On top of a sewing machine's head the needle bar shoots up and down 400 times a minute, within an operator's reach. Design the guard that covers it. Heights are from the head's flat top face.

- The bar is 11.96 mm thick. Its upper end moves between 10 and 76 mm.
- It runs in a bronze bush of 16.04 mm outside diameter, which stands 15 mm out of the head.
- A bracket moves up and down beside the bar and comes within 17 mm of its axis.
- The guard must never touch the bar, and must stay on under vibration without taking up room for screws.
- It sits in oil mist and gets knocked by hands and tools.
- One per machine, 200 a year.

A tube round the bar, closed at the top, is enough, and the bush that already stands out of the head can hold it. The guard is turned from free-cutting steel and blackened. Its lower bore is 16 mm, 0.04 mm tighter than the bush, so it presses on and needs no screw. This bore is 15 mm deep, as high as the bush stands, and has a small lead-in.

Above it the bore narrows to 13 mm, which leaves 0.5 mm all round the bar. The guard is 95 mm high, so the bar's end stays 19 mm below the rim at the top of its stroke. With an open top that would not be safe: a slim finger fits into a 13 mm hole, and ISO 13857 asks for 120 mm behind a round opening of this size, 101 mm more than there is. So the top is closed: the 13 mm bore ends at a height of 85 mm, 9 mm above the bar's highest point, in the cone that the drill leaves. Only a 4 mm hole goes on through the top, to let the pumped air out. Behind a round hole of that size the standard asks for 2 mm, and the bar stays 19 mm away.

Outside, the foot is 20 mm across, for a 2 mm wall round the press fit. It then tapers to 16 mm, which leaves at least 7 mm to the moving bracket.

CAD program (CadQuery, mm):

```python
"""Bar guard."""

import cadquery as cq

# closed at the top but for a 4 mm vent, so that no finger reaches the bar
guard = (
    cq.Workplane("XZ")
    .polyline([
        (8.5, 0), (10, 0), (10, 16), (8, 20), (8, 94), (7, 95),
        (2, 95), (2, 87.7), (6.5, 85), (6.5, 15), (8, 15), (8, 0.5),
    ])
    .close()
    .revolve(360, (0, 0), (0, 1))
)

result = guard
```
